Small fans air a robot's compartments, but the vents in its outer shell are not level with them. This part leads the air across. The datum is the centre of the fan's outlet face.

- The fan is 40 mm square, with holes for 2.9 mm screws on a 32 mm square.
- The vent's axis is parallel to the fan's and 38 mm to one side: above it for half the fans, below it for the others.
- Round the vent is a collar of 39 mm bore, whose edge is 98 mm from the fan. It must press 2 mm into a foam ring, 52 × 36 × 8 mm, that is glued round this part's end, flush with it.
- A panel 10 to 12 mm from the fan has an opening 48 mm wide and 56 mm high, centred on the fan. The part is fitted and screwed through it from the vent side.
- Indoor air, no load.
- 12,000 a year.

At 12,000 a year a moulding pays, and ABS is ample for a part without load. The duct is a straight round tube on a slant, 38 mm sideways over 100 mm. Being straight, it can be drawn from a simple mould along its own axis. It narrows by 1.4 mm in radius toward the vent, which gives the draft. The wall is 1.6 mm at the sides and, because of the slant, 1.5 mm above and below.

The narrow end is 36 mm outside, the bore of the foam ring. At 100 mm long it brings the ring 2 mm past the collar's edge, as asked.

A foot 44 mm square and 2 mm thick covers the fan and passes the panel's opening. It has only two screw holes, on the side that the tube leans away from, since the tube would block a screwdriver at the other two. Turned half round, the same duct leads down instead of up.

CAD program (CadQuery, mm):

```python
"""Duct. Leads a fan's air to its vent; turned half round on the fan's axis, it serves a vent below its fan."""

import cadquery as cq

SIDES = (-1, 1)
VENT_Z = (491, 755)
SHEET = 2
DECK_Z = (280, 620)
LINER_RIB = 3
LINER_Z = [z + SHEET + LINER_RIB for z in DECK_Z]
FAN = 40
FAN_HOLES = 32
FAN_Z = (sum(VENT_Z) - sum(LINER_Z)) / 2  # a fan's height over the underside of its compartment
DUCT_L = 100
DUCT_RISE = VENT_Z[0] - LINER_Z[0] - FAN_Z
FAN_SCREWS = [(x * FAN_HOLES / 2, y * FAN_HOLES / 2) for y in SIDES for x in SIDES]


def duct_body(depth=0, past=0):
    rings = [
        cq.Wire.makeCircle(
            FAN / 2 - depth - 1.4 * z / DUCT_L,
            cq.Vector(0, DUCT_RISE * z / DUCT_L, z),
            cq.Vector(0, 0, 1),
        )
        for z in (-past, DUCT_L + past)
    ]
    return cq.Workplane(obj=cq.Solid.makeLoft(rings, True))


axis = cq.Vector(0, DUCT_RISE / DUCT_L, 1)
flange = (
    cq.Sketch()
    .rect(FAN + 4, FAN + 4)
    .vertices()
    .fillet(4)
    .reset()
    .push([(x, y - axis.y) for x, y in FAN_SCREWS[:2]])
    .circle(1.9, mode="s")
    .reset()
)
duct = (
    cq.Workplane(obj=cq.Solid.extrudeLinear(flange.faces().val(), axis * 2))
    .union(duct_body(0.6))
    .cut(duct_body(2.2, 1))
)

result = duct
```
